This part joins a powered prosthetic thumb to the swivel on which the wearer turns it. Datum is the thumb's knuckle axis, X along the open thumb, Z to its back.

Front: a 2.5 mm spindle, fixed in your part, carries a 6 mm wide gear sector with a flat 3.4 mm below the axis. The thumb's fork, 9.1 mm wide inside, swings 60 degrees. Its foot stops 5.6 mm below the axis (X -7.7 to -14.3); its underside, 3.3 mm above the axis when open, stops 5.2 to 9.5 mm out. With the thumb open, its gear cover reaches back to X -16.1 and down to 3.3 mm below the axis.

Rear: the swivel's axis passes through X -22.5, Z -1.5 and runs forward and down at 45 degrees. There lies the floor of a slot, 9.1 mm wide and 1.5 mm deep, in the end of its 17 mm rotor, which has a 3.4 mm bore.

Two 0.5 mm motor wires must leave near the swivel's axis, or turning will drag them. Load is 245 N towards the back at X 17. We need 200 a year.

Two axes at 45 degrees meet in one small piece, so I mill it from a 9 mm thick profile of aluminium 7075-T6, anodised. The same 9 mm fits the fork and keys into the rotor's slot.

The rear face is 12.8 mm long and square to the swivel's axis. One M3 screw along that axis holds it. The load pries about the face's upper edge: 245 N x 35 mm / 6.4 mm = 1.3 kN, or 270 MPa in the screw. The thread is 5.7 mm deep.

In front, a 6.1 mm slot holds the sector on its flat, between cheeks of 1.45 mm with a pressed spindle. The step up to the rear face stands at X -17, which leaves 0.9 mm behind the gear cover of the open thumb. As the thumb closes, the cover's lower edge swings past at √(16.1² + 3.3²) = 16.4 mm from the knuckle axis, which leaves 0.6 mm. A chin stops the closing thumb at 60 degrees.

The wires lie in a groove 0.9 mm deep in one cheek. A hairpin of 2.2 mm radius turns them parallel to the swivel's axis, about 4 mm from it, so turning the thumb mostly twists them.

CAD program (CadQuery, mm):

```python
"""Thumb block."""

import math
import cadquery as cq

TRAVEL = {"thumb": 60}  # from stop to stop
METAL_GRIP = 0.02  # interference of a pin in metal
LEAD_IN = 0.3  # chamfer of bores and shaft ends
M3 = 3
TAP_DRILL = {M3: 2.5}
SPINDLE_D = 2.5
SECTOR_WIDTH = 6
SECTOR_SEAT = -3.4
TAP_ROOM = 0.8
BLOCK_WIDTH, BLOCK_TOP, BLOCK_LOW = 9, -5.6, -10.6
BLOCK_HEEL = 1.5
CHIN_END, CHIN_ANGLE = 9.5, 62  # the closed stop: its end along the digit, and where it leaves the nose
NOSE_R, BLOCK_FILLET = 4.5, 1.6
SLOT_WIDTH = SECTOR_WIDTH + 0.1
GROOVE_WIDTH = 1.5
LEAD_DEPTH = 0.9
GROOVE_Z = -8.1
GROOVE_R = 4
LEAD_R, LEAD_LEAVES = 2.9, 112  # the motor wires turn round the spindle inside the cheek, shut off from the gear sector
KEEL_LOW = 3.3
THUMB_SPLAY = 45  # between the pivot's axis and the open thumb
THUMB_SEAT, THUMB_SEAT_HALF = (-22.5, -1.5), 6.4  # the block's rear face, in digit coordinates
THUMB_RISER, THUMB_BELLY, THUMB_THREAD = -17, (-20, -13), 5.7
HAIRPIN_X, HAIRPIN_R = -12.7, 2.2  # turns the motor wires, so that they leave the block along the pivot's axis and close to it


def polar(radius, degrees):
    return radius * math.cos(math.radians(degrees)), radius * math.sin(math.radians(degrees))


def block_outline(tail, travel):
    """Corners (x, z, radius) of a knuckle block's side view, from the nose's rear round the tail to the chin, on which the closed digit's underside stops."""
    leave = polar(NOSE_R, CHIN_ANGLE)
    throat = leave[0] + (leave[1] - KEEL_LOW) * math.tan(math.radians(CHIN_ANGLE))
    closed = lambda x, z: polar(math.hypot(x, z), math.degrees(math.atan2(z, x)) - travel)
    chin = [(*closed(CHIN_END, KEEL_LOW), 0.5), (*closed(throat, KEEL_LOW), BLOCK_FILLET), (*closed(*leave), 0)]
    return [(-NOSE_R, 0, 0), (-NOSE_R, BLOCK_TOP, BLOCK_FILLET), *tail, (BLOCK_HEEL, BLOCK_LOW, 1), *chin]


def thumb_seat(z):
    """A point of the thumb block's rear face, z above the pivot's axis."""
    up = polar(z, 90 - THUMB_SPLAY)
    return THUMB_SEAT[0] + up[0], THUMB_SEAT[1] + up[1]


THUMB_BLOCK = block_outline([(THUMB_RISER, BLOCK_TOP, BLOCK_FILLET), (THUMB_RISER, 2.1, 0.5), (*thumb_seat(THUMB_SEAT_HALF), 0.3), (*thumb_seat(-THUMB_SEAT_HALF), 0.5), (*THUMB_BELLY, 3)],
                            TRAVEL["thumb"])
HAIRPIN_CORNER = HAIRPIN_X - HAIRPIN_R / math.tan(math.radians(THUMB_SPLAY / 2))
THUMB_GROOVE = [(-LEAD_R, 0, 0), (-LEAD_R, GROOVE_Z, GROOVE_R), (HAIRPIN_CORNER, GROOVE_Z, HAIRPIN_R),
                (HAIRPIN_CORNER + polar(9, -THUMB_SPLAY)[0], GROOVE_Z + polar(9, -THUMB_SPLAY)[1], 0)]


def rounded_line(line, corners):
    """Continues a line from the first of these (x, y, radius) corners to the last."""
    for before, (x, y, radius), after in zip(corners, corners[1:], corners[2:]):
        corner = cq.Vector(x, y)
        back = (cq.Vector(*before[:2]) - corner).normalized()
        ahead = (cq.Vector(*after[:2]) - corner).normalized()
        half = back.getAngle(ahead) / 2
        start = corner + back * (radius / math.tan(half))
        middle = corner + (back + ahead).normalized() * (radius / math.sin(half) - radius)
        end = corner + ahead * (radius / math.tan(half))
        line = line.lineTo(start.x, start.y).threePointArc((middle.x, middle.y), (end.x, end.y))
    return line.lineTo(*corners[-1][:2])


def tangent_end(radius, degrees):
    """The end of the tangent on which a turn round the spindle leaves the cheek."""
    start, run = polar(radius, degrees), polar(6, degrees - 90)
    return start[0] + run[0], start[1] + run[1]


def knuckle_block(outline, lead_groove, travel):
    """Two cheeks hold the sector. The motor wires lie in a groove in one of them, covered by the side of the thumb's fork, and swing in its fan-shaped mouth."""
    block = (
        rounded_line(cq.Workplane("XZ").moveTo(*outline[0][:2]), outline)
        .threePointArc((0, NOSE_R), outline[0][:2])
        .close()
        .extrude(BLOCK_WIDTH / 2, both=True)
    )
    sector_slot = cq.Workplane("XY", origin=(0, 0, SECTOR_SEAT)).box(3 * NOSE_R, SLOT_WIDTH, 2 * NOSE_R, centered=(True, True, False))

    cheek = cq.Workplane("XZ", origin=(0, -BLOCK_WIDTH / 2, 0))
    lead = (
        cheek.moveTo(*tangent_end(LEAD_R, LEAD_LEAVES))
        .lineTo(*polar(LEAD_R, LEAD_LEAVES))
        .threePointArc(polar(LEAD_R, (180 + LEAD_LEAVES) / 2), lead_groove[0][:2])
    )
    groove = rounded_line(lead, lead_groove).offset2D(GROOVE_WIDTH / 2).extrude(-LEAD_DEPTH)

    hub_r, last = LEAD_R - GROOVE_WIDTH / 2, LEAD_LEAVES - travel
    mouth = (
        cq.Workplane("XZ", origin=(0, -BLOCK_WIDTH / 2, 0))
        .moveTo(*polar(hub_r, LEAD_LEAVES))
        .threePointArc(polar(hub_r, (LEAD_LEAVES + last) / 2), polar(hub_r, last))
        .lineTo(*tangent_end(hub_r, last))
        .lineTo(*polar(3 * NOSE_R, 0))
        .lineTo(*polar(2 * NOSE_R, LEAD_LEAVES - 70))
        .lineTo(*polar(LEAD_R, LEAD_LEAVES))
        .close()
        .extrude(-LEAD_DEPTH)
    )

    bore = cq.Workplane("XZ").circle((SPINDLE_D - METAL_GRIP) / 2).extrude(BLOCK_WIDTH, both=True)
    rims = cq.selectors.BoxSelector((-SPINDLE_D / 2, -BLOCK_WIDTH, -SPINDLE_D / 2), (SPINDLE_D / 2, BLOCK_WIDTH, SPINDLE_D / 2), boundingbox=True)
    return (
        block.cut(sector_slot)
        .cut(groove.union(mouth))
        .cut(bore)
        .faces("<Y or >Y")
        .edges(rims)
        .chamfer(LEAD_IN)
    )


# normal along the pivot, in digit coordinates
along = polar(1, -THUMB_SPLAY)
THUMB_AXIS = cq.Plane(origin=(THUMB_SEAT[0], 0, THUMB_SEAT[1]), xDir=(0, 1, 0), normal=(along[0], 0, along[1]))

result = (
    knuckle_block(THUMB_BLOCK, THUMB_GROOVE, TRAVEL["thumb"])
    .cut(cq.Workplane(THUMB_AXIS).circle(M3 / 2).extrude(THUMB_THREAD))
    .cut(cq.Workplane(THUMB_AXIS).circle(TAP_DRILL[M3] / 2).extrude(THUMB_THREAD + TAP_ROOM))
)
```
